Behind the removable nose of a small drone, a frame must carry two cameras and the nose itself on the body's front face at y 39 (x to the aircraft's left, y aft, z up), round an opening 81 mm wide from z 17 to 60 through which air and leads pass. The nose has a 1 mm wall, is 110 mm wide inside its rear edge, and is held by M2 screws at x ±48.6, z 38.5, where its front wall's inner face lies at y 9; a 19 mm flight camera sits at x -38, z 50 with M2 side screws at y 22, and a 54 g action camera spans x -10 to 43.5 and y 9 to 36.2, with its underside at z 34.1, and must stay pressed forwards. Hard landings reach 5 g, which is 2.6 N from the larger camera, and 3,000 frames are needed each year.

One ASA moulding does the work of several brackets: a 1.4 mm plate for the body's face, with the cameras' mounts and the nose's posts standing forward from it. Behind it two keys, 24 mm high, enter the body's opening within 0.05 mm a side and centre the frame sideways while its glue sets.

The flight camera sits between two 2 mm lugs that are drilled for its side screws, as those holes lie across the draw. The action camera rests on a 54 mm wide shelf. The plate keeps a solid strip behind it, 1.4 mm from the camera's back, so a 2 mm foam pad there is squeezed by 0.6 mm and holds it forwards.

Two posts reach y 9 and take brass M2 inserts, which outlast threads in plastic when the nose comes off often. The posts are cored from behind to avoid sink marks. Windows in the rest of the plate pass air and leads, except the top one, which lies above the body's opening and only saves plastic.

The model, in FreeCAD:

```python
"""Nose frame. Glued to the pod's front; carries both cameras, and the nose on two brass inserts"""

import math

import FreeCAD as App
import Part
from FreeCAD import Vector

nose_rows = [(4, 15, 45, 55, 42, 44, 67, 63), (20, 12, 47, 57, 44, 46, 68.5, 73), (39, 10, 49, 58.5, 45, 48, 70, 80.5)]
pod_front = nose_rows[-1][0]
mouth_half = 40.5
nose_wall, face_y, frame_t = 1, 8, 1.4
nose_screw_x = 48.6
nose_screw_z = 38.5
thumb_l = 6
insert_d = 3
eye_x = -38
eye_z = 50
eye_size = 19
eye_screw_y = 22
shelf_z = 34
pad_at = (17, 47)


def peg(start, end, d, end_d):
    """A cone between two points."""
    way = Vector(end) - Vector(start)
    return Part.makeCone(d / 2, end_d / 2, way.Length, Vector(start), way)


def drilling(at, along, d, depth):
    """A drilled hole, with its point beyond that depth."""
    at, along = Vector(at), Vector(along)
    hole = Part.makeCylinder(d / 2, depth + 2, at - along * 2, along)
    return hole.fuse(Part.makeCone(d / 2, 0, 0.3 * d, at + along * depth, along))


def row_at(rows, s):
    """The row at s, on curves that pass through the given rows and never overshoot them."""
    rates = [[(v - u) / (b[0] - a[0]) for u, v in zip(a, b)] for a, b in zip(rows, rows[1:])]
    slopes = [rates[0], *([2 * p * q / (p + q) if p * q > 0 else 0 for p, q in zip(a, b)] for a, b in zip(rates, rates[1:])), rates[-1]]
    k = max(0, min(len(rows) - 2, sum(r[0] <= s for r in rows) - 1))
    h = rows[k + 1][0] - rows[k][0]
    t = (s - rows[k][0]) / h
    return [(1 + 2 * t) * (1 - t) ** 2 * a + t * (1 - t) ** 2 * h * p + t * t * (3 - 2 * t) * b + t * t * (t - 1) * h * q
            for a, b, p, q in zip(rows[k], rows[k + 1], slopes[k], slopes[k + 1])]


def curves(runs):
    edges = []
    for run in runs:
        if len(run) > 2:
            curve = Part.BezierCurve()
            curve.setPoles(list(run))
            edges.append(curve.toShape())
        else:
            edges.append(Part.LineSegment(*run).toShape())
    return Part.Wire(edges)


def pod_section(y, belly, chine, wide, waist, eave, eave_z, ridge, wall=0):
    """Shallow V belly, round chine, bulging side, round eave, and a crowned roof with a crease down its middle."""
    toward = lambda p, q, f: p + (q - p) * f
    keel, low = Vector(0, y, belly + wall), Vector(chine - 0.9 * wall, y, belly + wall + 0.05 * chine)
    side, high, top = Vector(wide - wall, y, waist), Vector(eave - 0.9 * wall, y, eave_z - wall), Vector(0, y, ridge - 1.1 * wall)
    crown = Vector(0.4 * eave, y, top.z - 0.25 * (ridge - eave_z))
    a, b, c, d = toward(low, keel, 0.22), toward(low, side, 0.25), toward(high, side, 0.2), toward(high, crown, 0.24)
    runs = [(keel, a), (a, low, b), (b, toward(b, side, 0.9), toward(c, side, 0.9), c), (c, high, d), (d, crown, top + Vector(0.14 * eave, 0, -0.07 * (ridge - eave_z)), top)]
    return curves(runs + [[Vector(-p.x, y, p.z) for p in run[::-1]] for run in runs[::-1]])


def post_cores():
    return [peg((s * nose_screw_x, pod_front + 1, nose_screw_z), (s * nose_screw_x, 17, nose_screw_z), 3.7, 3.2) for s in (1, -1)]


def window(x, z, wide, high):
    """A round-cornered opening through the frame, centred on x and z."""
    box = Part.makeBox(wide, frame_t, high, Vector(x - wide / 2, front, z - high / 2))
    return box.makeFillet(3, [e for e in box.Edges if e.BoundBox.YLength > frame_t / 2])


def tapered(x, z, wide, high, start, end, taper):
    """A rectangular bar from y = start to y = end, each side leaning in by the taper."""
    sections = []
    for y, inset in ((start, 0), (end, abs(end - start) * math.tan(math.radians(taper)))):
        a, b = wide / 2 - inset, high / 2 - inset
        corners = [(-a, -b), (a, -b), (a, b), (-a, b), (-a, -b)]
        sections.append(Part.makePolygon([Vector(x + u, y, z + v) for u, v in corners]))
    return Part.makeLoft(sections, True, True)


lug_holes = [((eye_x + s * (eye_size / 2 + 1.8), eye_screw_y, eye_z), (-s, 0, 0), 2.2, 3.5) for s in (1, -1)]

front = pod_front - frame_t
section = pod_section(front, *row_at(nose_rows, front)[1:], wall=nose_wall + 0.45)
frame = Part.Face(section).extrude(Vector(0, frame_t, 0))

openings = [window(0, 23.5, 82, 13)]
for x, wide in ((-8, 32), (32, 12)):
    openings.append(window(x, pad_at[1], wide, 22))
openings.append(window(0, 67, 66, 10))
openings.append(Part.makeCylinder(3, frame_t, Vector(eye_x + 4, front, eye_z), Vector(0, 1, 0)))
frame = frame.cut(openings)

# keys in the bay's mouth
added = [tapered(s * (mouth_half - 0.85), 45, 1.6, 24, pod_front, pod_front + 5, 1) for s in (1, -1)]
added += [tapered(eye_x + s * (eye_size / 2 + 0.9), eye_z, 2, 9, front, eye_screw_y - 4, 0.6) for s in (1, -1)]
added.append(tapered(17, shelf_z - 0.9, 54, 2, front, eye_screw_y - 4, 0.6))

holes = []
for s in (1, -1):
    post = lambda y: (s * nose_screw_x, y, nose_screw_z)
    added.append(peg(post(front), post(face_y + nose_wall), 6, 5.4))
    holes.append(peg(post(face_y), post(face_y + thumb_l + 1.2), insert_d + 0.02, insert_d - 0.12))
holes += post_cores()
holes += [drilling(*hole) for hole in lug_holes]

frame = frame.fuse(added).removeSplitter()
result = frame.cut(holes)
Part.show(result)
```
